Four flexible leads, each 4 mm thick, cross a robot's roll joint. They lie side by side, 4.2 apart along the axis, in a U that rolls in the ring-shaped space round a 54 mm tube. This part is the fixed outer wall of that space.

Measured forwards from the plate it stands on, with left and right as seen from the front: the housing wall is at 62 and has a 78 mm hole on the same axis; the turning spindle, 68 in bore, begins at 70. The leads must pass from one bore to the other without a step. They come in just in front of the plate, tangentially at 31.5 radius, 80° up from the right, from the upper left. The plate has two 4.5 mm holes for the drum's screws, 38 from the axis: one 60° up from the right, one straight below the axis.

A motor stands 43.5 to the left of the axis. The joint turns ±150° at up to 430°/s, two shifts a day. The leads must not chafe.

Leads that roll against a wall all day want a smooth, slippery one that cannot cut insulation, so I turn the drum from acetal tube and tumble it afterwards. The bore is 68 mm, like the spindle's.

The body is 84 mm outside, which clears the motor by 1.5 mm, and 59 mm long. A spigot of 77.5 mm carries on for another 9 mm and reaches about 6 mm into the housing's hole. It keeps the drum on the axis and ends 2 mm before the turning spindle.

Four leads at 4.2 mm pitch are 16.6 mm wide. The entry slot is 17.5 mm long from the plate's end and 4.5 mm wide, and runs tangentially at 31.5 mm radius, so the leads enter without a kink. Two M4 threads in the end face, in the middle of the 8 mm wall, take screws from behind the plate.

The model, in build123d:

```python
"""Lead drum. It stands on the bay plate and carries the spindle's bore on through the bay; the leads enter by its slot.
The drum is drawn upright: z runs forwards from the plate's face; x is right and y is up, seen from the front."""

import math
from collections import namedtuple
from build123d import *

RIGHT = (1, 0, 0)
FRONT = (0, -1, 0)
BACK = (0, 1, 0)
DOWN = (0, 0, -1)
UP = (0, 0, 1)
ORIGIN = (0, 0, 0)
PITCH = {3: 0.5, 4: 0.7, 5: 0.8, 6: 1.0, 8: 1.25, 10: 1.5, 12: 1.75, 16: 2.0}
Holes = namedtuple("Holes", "points out d depth tap sink", defaults=(False, None))
Seat = namedtuple("Seat", "at out d depth cored lead slope", defaults=(0, 0, 45))
Ring = namedtuple("Ring", "bore d width")


def moved(point, way, by):
    return tuple(p + w * by for p, w in zip(point, way))


def polar(radius, angle):
    return radius * math.cos(math.radians(angle)), radius * math.sin(math.radians(angle))


def spread(at, out, offsets):
    """Points on the face through `at`; offsets count along the two other axes, in their order."""
    u, v = [axis for axis, part in zip((RIGHT, BACK, UP), out) if not part]
    return [moved(moved(at, u, a), v, b) for a, b in offsets]


def floor_of(seat):
    return moved(seat.at, seat.out, -seat.depth)


def seal_seat(at, out, seal, cored=0):
    return Seat(at, out, seal.d, seal.width + SEAL_SPARE, cored, *SEAL_MOUTH)


ELBOW_OFFSET = 200
SEAL_SPARE, SEAL_MOUTH = 0.5, (0.5, 30)  # DIN 3760: a lip seal's bore is H8, deeper than the seal, and chamfered
ROLL_ROOM_BACK = -130
ROLL_REAR_SEAL = Ring(75, 90, 8)
ROLL_BORE = 68
LEAD_R = 31.5
LEAD_ENTRY = 80
LEAD_DRUM, DRUM_SPIGOT, DRUM_SLOT, DRUM_SCREWS = Ring(ROLL_BORE, 84, 59), 9, (4.5, 17.5), [polar(38, a) for a in (60, 270)]
BARREL_SEAL_FACE = Seat((0, ROLL_ROOM_BACK, ELBOW_OFFSET), FRONT, ROLL_REAR_SEAL.d + 4, 1, 68)
BARREL_SEAL_SEAT = seal_seat(floor_of(BARREL_SEAL_FACE), FRONT, ROLL_REAR_SEAL, 68)
BARREL_TUBE_BORE = Seat(floor_of(BARREL_SEAL_SEAT), FRONT, ROLL_REAR_SEAL.bore + 3, 12.5, 68)


def face_at(at, out):
    """The plane through a point that looks along `out`."""
    return Plane(at, x_dir=UP if out[0] and out[1] else BACK if out[0] else RIGHT, z_dir=out)


def outline(points, plane=Plane.XY, inset=0):
    """A sketch through corners (u, v) or (u, v, radius), drawn in by `inset` all round."""
    if sum(a[0] * b[1] - a[1] * b[0] for a, b in zip(points, points[1:] + points[:1])) < 0:
        points = points[::-1]
    with BuildSketch(plane) as sketch:
        Polygon(*[p[:2] for p in points], align=None)
        for u, v, radius in (p for p in points if len(p) == 3 and p[2]):
            fillet(sketch.vertices().sort_by_distance((u, v, 0))[0], radius)
        if inset:
            offset(amount=-inset)
    return sketch.sketch


def discs(points, out, d):
    with BuildSketch(*[face_at(p, out) for p in points]) as sketch:
        Circle(d / 2)
    return sketch.sketch


def turn(profile, at=ORIGIN, out=UP, mode=Mode.ADD):
    """Revolves corners (radius, height) about the axis through `at`."""
    plane = face_at(at, out)
    return revolve(outline(profile, Plane(at, x_dir=plane.x_dir, z_dir=-plane.y_dir)), Axis(at, out), mode=mode)


def drill(*patterns):
    for holes in patterns:
        if holes.sink:
            extrude(discs(holes.points, holes.out, holes.sink[0]), holes.sink[1], mode=Mode.SUBTRACT)
        extrude(discs(holes.points, holes.out, holes.d), -holes.depth, mode=Mode.SUBTRACT)
        if holes.tap:
            extrude(discs(holes.points, holes.out, holes.d - PITCH[holes.d]), -holes.depth - 2 * PITCH[holes.d], mode=Mode.SUBTRACT)


def steps(start, *lands, edge=0.5):
    """An outer profile through lands (diameter, z of its end), with both ends chamfered."""
    points = []
    for d, end in lands:
        points += [(d / 2, start), (d / 2, end)]
        start = end
    (r0, z0), (r1, z1) = points[0], points[-1]
    return [(r0 - edge, z0), (r0, z0 + abs(edge)), *points[1:-1], (r1, z1 - abs(edge)), (r1 - edge, z1)]


def bores(start, *lands, edge=0.5):
    """An inner profile, with a lead-in at both mouths."""
    return steps(start, *lands, edge=-edge)


def turn_blank(outer, inner=None, **more):
    turn(outer + (inner[::-1] if inner else [(0, outer[-1][1]), (0, outer[0][1])]), **more)


LEAD_DRUM_PROFILES = steps(0, (LEAD_DRUM.d, LEAD_DRUM.width), (BARREL_TUBE_BORE.d - 0.5, LEAD_DRUM.width + DRUM_SPIGOT), edge=1), bores(0, (LEAD_DRUM.bore, LEAD_DRUM.width + DRUM_SPIGOT))
LEAD_DRUM_TAPS = Holes(spread(ORIGIN, UP, DRUM_SCREWS), DOWN, 4, 14, True)
DRUM_SLOT_ENDS = [moved((*polar(LEAD_R, LEAD_ENTRY), 0), (*polar(1, LEAD_ENTRY + 90), 0), by) for by in (0, 34)]

(x0, y0, _), (x1, y1, _) = DRUM_SLOT_ENDS
with BuildPart() as drum:
    turn_blank(*LEAD_DRUM_PROFILES)
    with BuildSketch():
        SlotCenterPoint(((x0 + x1) / 2, (y0 + y1) / 2), (x1, y1), DRUM_SLOT[0])
    extrude(amount=DRUM_SLOT[1], mode=Mode.SUBTRACT)
    drill(LEAD_DRUM_TAPS)

result = drum.part
```
